- The front wall of a survey robot's body; it keeps out rain and carries the charging panel.
- Datum: the middle of its lower edge.
- It closes the gap between two aluminium side walls, 990 mm apart, and two ribs, 168 mm apart in height. All are welded to it. It may stand up to 30 mm ahead of the side walls' ends.
- Range sensor: M16 thread, in the middle, 105 mm up, looking straight ahead.
- Charging panel behind the wall, centred 277 mm to the robot's right and 143 mm up. From that centre, x toward the robot's left: gauge 40 × 16 at (−25, 0), 22 mm key switch at (46, 0), charging flap 100 × 78 at (0, −69), M4 screws at x = −67, 19 and 67, y = ±15.
- Loads: knocks, and plugging in by hand.
- 30 a year.

A flat sheet 990 mm wide would drum and dent. I give it two shallow upright creases of 3.6 degrees, so that it bows forward by 20 mm like a flat arch. The middle face, 360 mm wide, stays square to the road for the range sensor.

It is one piece of 2 mm 5052, laser-cut with all its openings and bent twice. That needs no tool of its own, and the alloy welds to the aluminium walls and ribs. Powder coat follows the welding.

The charging panel lies wholly on the right-hand face, so no opening crosses a crease. The flap's opening has 1.5 mm of play all round and the gauge's 0.3 mm. The flap's opening ends 33 mm above the lower edge, which leaves a full strip of sheet above the weld.

The model, in FreeCAD:

```python
"""Nose. The origin is on the road under the robot's middle; -y points ahead, +x to the robot's left and z up.
The middle of the wall's lower edge, on its inner face, is at (0, -864, 660)."""

import math
import FreeCAD as App
import Part
from FreeCAD import Vector

Y, Z = Vector(0, 1, 0), Vector(0, 0, 1)
SIDES = (1, -1)
CLEAR = {3: 3.4, 4: 4.5, 5: 5.5, 6: 6.6, 8: 9, 10: 11, 12: 12.5, 16: 16.5}
SKIN, SKIN_BEND = 2, 2
BODY_X = 495
LEDGE_Z = 828
WAIST_Z = 660
CORNER_Y, NOSE_Y, NOSE_X = 844, 864, 180
SONAR_Z = 765
NOSE_PLATE_AT = (-277, 803)
NOSE_SCREWS = (-67, 19, 67)
GAUGE_AT, GAUGE, KEY_AT, KEY_D = (-25, 0), (40, 16), (46, 0), 22
FLAP_AT, FLAP = (0, -69), (100, 78)


def oblong(x, y, radius, centre, start, end):
    """A block of half sizes x and y with rounded corners, from start to end in z."""
    block = Part.makeBox(2 * x, 2 * y, end - start, Vector(centre[0] - x, centre[1] - y, start))
    corners = [e for e in block.Edges if e.BoundBox.ZLength > (end - start) / 2]
    return block.makeFillet(radius, corners)


def through(diameter, points, plane, reach=30):
    """Holes square to a plane, to reach on either side of it."""
    return [Part.makeCylinder(diameter / 2, 2 * reach, Vector(x, y, -reach)).transformed(plane.toMatrix())
            for x, y in points]


def between(a, b, at, index=0):
    """The point on the line through a and b whose coordinate at index is at."""
    share = (at - a[index]) / (b[index] - a[index])
    return tuple(p + (q - p) * share for p, q in zip(a, b))


def end_plane(x, z):
    """The outer face of the wall at x and z, with its normal pointing out."""
    if abs(x) < NOSE_X:
        y, out = NOSE_Y, -Y
    else:
        y = between((NOSE_X, NOSE_Y), (BODY_X, CORNER_Y), abs(x))[1]
        out = Vector(math.copysign(NOSE_Y - CORNER_Y, x), -(BODY_X - NOSE_X), 0).normalize()
    return App.Placement(Vector(x, -y, z) + out * SKIN, App.Rotation(Z.cross(out), Z, out, "ZXY"))


NOSE_PANEL = end_plane(*NOSE_PLATE_AT)


def end_wall():
    """Bent sheet, drawn in plan and raised from the waist to the ledge."""
    angle = math.atan2(NOSE_Y - CORNER_Y, BODY_X - NOSE_X)
    setback = SKIN_BEND * math.tan(angle / 2)
    end_x, end_y = between((NOSE_X, NOSE_Y), (BODY_X, CORNER_Y), BODY_X - 0.15)

    def on_bend(side, radius, turn):
        return Vector(side * (NOSE_X - setback + radius * math.sin(turn)),
                      -NOSE_Y + SKIN_BEND - radius * math.cos(turn), WAIST_Z)

    def tip(side, depth):
        return Vector(side * (end_x + depth * math.sin(angle)), -end_y - depth * math.cos(angle), WAIST_Z)

    def run(depth):
        """The edges of one face of the sheet, from its -x end to its +x end."""
        radius = SKIN_BEND + depth
        low = [on_bend(-1, radius, turn) for turn in (angle, angle / 2, 0)]
        high = [on_bend(1, radius, turn) for turn in (0, angle / 2, angle)]
        return [Part.LineSegment(tip(-1, depth), low[0]).toShape(),
                Part.Arc(*low).toShape(),
                Part.LineSegment(low[2], high[0]).toShape(),
                Part.Arc(*high).toShape(),
                Part.LineSegment(high[2], tip(1, depth)).toShape()]

    high_end, low_end = [Part.LineSegment(tip(side, 0), tip(side, SKIN)).toShape() for side in SIDES]
    plan = Part.Face(Part.Wire([*run(0), high_end, *reversed(run(SKIN)), low_end]))
    return plan.extrude(Z * (LEDGE_Z - WAIST_Z))


cuts = through(CLEAR[16], [(0, 0)], end_plane(0, SONAR_Z))
cuts += through(CLEAR[4], [(x, side * 15) for x in NOSE_SCREWS for side in SIDES], NOSE_PANEL)
cuts += through(KEY_D + 0.5, [KEY_AT], NOSE_PANEL)
gauge = oblong(GAUGE[0] / 2 + 0.3, GAUGE[1] / 2 + 0.3, 2, GAUGE_AT, -5, 5)
flap = oblong(FLAP[0] / 2 + 1.5, FLAP[1] / 2 + 1.5, 3, FLAP_AT, -5, 5)
cuts += [opening.transformed(NOSE_PANEL.toMatrix()) for opening in (gauge, flap)]

nose = end_wall()
for tool in cuts:
    nose = nose.cut(tool)

result = nose
Part.show(result)
```
